- Drives the rubber track of a 38 kg robot that cleans solar panels.
- Belt: T10, 80 mm wide, 1,760 mm long, round two equal wheels 680 mm apart. Its teeth are 2.5 mm high. Two guide strips, 6 wide and 4 high, run 27 mm either side of its middle.
- Datum: the wheel's axis and the belt's inner edge.
- A hub offers a flat flange of 66 mm diameter at 44 mm, with a 29.92 mm spigot beyond it and four M5 threads on a 52 mm circle.
- A stub axle's flange, also 66 mm, closes against the wheel at 58 mm, with clearance holes on the same circle.
- Torque: 8 N m, 15 at the peak, at 100 r/min. A hot belt pulls the wheel with up to 1,850 N.
- Water, grit, sun, 60 °C.
- 400 a year, without money for moulds.

Belt length and axle distance leave (1,760 − 1,360) / 10 = 40 teeth, so the outside diameter is 125.45 mm. I turn the wheel from UV-stabilised acetal bar, which doesn't corrode and weighs half as much as aluminium. A stock module 3 hob, shifted outward, then cuts gaps about 3.5 mm deep for the 2.5 mm teeth. One pass leaves them 5.0 mm wide at the mouth, too narrow for the belt's 5.3 mm teeth, so a second pass, with the hob moved 1.1 mm along its axis, opens them to 6.2 mm.

Two grooves, 7 mm wide and 116 mm in diameter at the bottom, take the guide strips with 0.5 mm of play on each side. They keep the belt in line, so the wheel needs no flanges.

The rim's bore is 100 mm. That leaves 8 mm under the grooves and room for both 66 mm flanges. A 14 mm web fills the space between the flanges, with a 30 mm bore on the spigot. Four 5.5 mm holes pass the screws; at 15 N m each screw's share is 15 / 0.026 / 4 = 144 N, which the clamped faces carry by friction.

The part in build123d (millimetres):

```python
"""Drive wheel."""

import math
from build123d import *

SIDES = LEFT, RIGHT = -1, 1
CLEAR = {3: 3.4, 4: 4.5, 5: 5.5, 6: 6.6, 8: 8.4}
TRACK_W = 80
TEETH = 40
MODULE, SHIFT, BACKLASH = 3, 1, 1.1  # a stock hob leaves a T10 gap in two passes, BACKLASH apart
WHEEL_D, RIM_BORE = 125.45, 100
GUIDE_OFFSET = 27
GUIDE_GROOVE_W = 7
GUIDE_GROOVE_D = 116
WEB_FROM, WEB_TO, WHEEL_BORE, WHEEL_PCD = 44, 58, 30, 52


def polar(r, angle, about=(0, 0)):
    return about[0] + r * math.cos(math.radians(angle)), about[1] + r * math.sin(math.radians(angle))


def bolt_circle(pcd, angles=(45, 135, 225, 315)):
    return [polar(pcd / 2, a) for a in angles]


def outline(points):
    """A polygon; a third number rounds that corner."""
    area = sum(a[0] * b[1] - b[0] * a[1] for a, b in zip(points, [*points[1:], points[0]]))
    with BuildSketch() as sketch:
        Polygon(*[p[:2] for p in points[:: 1 if area > 0 else -1]], align=None)
        for x, y, r in [p for p in points if len(p) > 2]:
            fillet(sketch.vertices().sort_by_distance((x, y, 0))[0], r)
    return sketch.sketch


def chamfered(points):
    """A lathe profile of (radius, z); a third number chamfers that corner."""
    result = []
    for before, point, after in zip([points[-1], *points], points, [*points[1:], points[0]]):
        if len(point) == 2:
            result.append(point)
            continue
        for other in (before, after):
            share = point[2] / math.dist(point[:2], other[:2])
            result.append((point[0] + (other[0] - point[0]) * share, point[1] + (other[1] - point[1]) * share))
    return result


def turned(points):
    return Plane.XZ * outline(chamfered(points))


def discs(points, d):
    with BuildSketch() as sketch:
        with Locations(*points):
            Circle(d / 2)
    return sketch.sketch


def tooth_gaps():
    """The gaps of a T10 pulley as the hob leaves them."""
    pitch_r = MODULE * TEETH / 2
    base_r, root_r, tip_r = pitch_r * math.cos(math.radians(20)), pitch_r - (1.25 - SHIFT) * MODULE, WHEEL_D / 2 + 0.5
    involute = lambda r: math.tan(math.acos(min(base_r / r, 1))) - math.acos(min(base_r / r, 1))
    half = lambda r: math.degrees((MODULE * (math.pi / 4 - SHIFT * math.tan(math.radians(20))) + BACKLASH / 2) / pitch_r + involute(r) - involute(pitch_r))
    radii = (root_r, (root_r + tip_r) / 2, tip_r)
    with BuildSketch() as gap:
        with BuildLine():
            upper, lower = (ThreePointArc(*[polar(r, k * half(r)) for r in radii]) for k in SIDES)
            ThreePointArc(upper @ 0, (root_r, 0), lower @ 0)
            Line(upper @ 1, lower @ 1)
        make_face()
    face = gap.face() if gap.face().normal_at().Z > 0 else -gap.face()
    return Sketch([Rot(Z=360 * k / TEETH) * face for k in range(TEETH)])


GUIDE_GROOVES = [TRACK_W / 2 + k * GUIDE_OFFSET - GUIDE_GROOVE_W / 2 for k in SIDES]
WHEEL_OUTSIDE = [(WHEEL_D / 2, 0, 0.5), (WHEEL_D / 2, TRACK_W, 0.5)]
DRIVE_WHEEL_INSIDE = [(RIM_BORE / 2, 0, 1), (RIM_BORE / 2, WEB_FROM), (WHEEL_BORE / 2, WEB_FROM, 0.5), (WHEEL_BORE / 2, WEB_TO, 0.5), (RIM_BORE / 2, WEB_TO), (RIM_BORE / 2, TRACK_W, 1)]


def groove(d, z, width):
    return turned([(d / 2, z), (d / 2 + 10, z), (d / 2 + 10, z + width), (d / 2, z + width)])


with BuildPart() as wheel:
    revolve(turned(WHEEL_OUTSIDE + DRIVE_WHEEL_INSIDE[::-1]))
    for z in GUIDE_GROOVES:
        revolve(groove(GUIDE_GROOVE_D, z, GUIDE_GROOVE_W), mode=Mode.SUBTRACT)
    extrude(discs(bolt_circle(WHEEL_PCD), CLEAR[5]), amount=TRACK_W, mode=Mode.SUBTRACT)
    extrude(tooth_gaps(), amount=TRACK_W, mode=Mode.SUBTRACT)

result = wheel.part
```
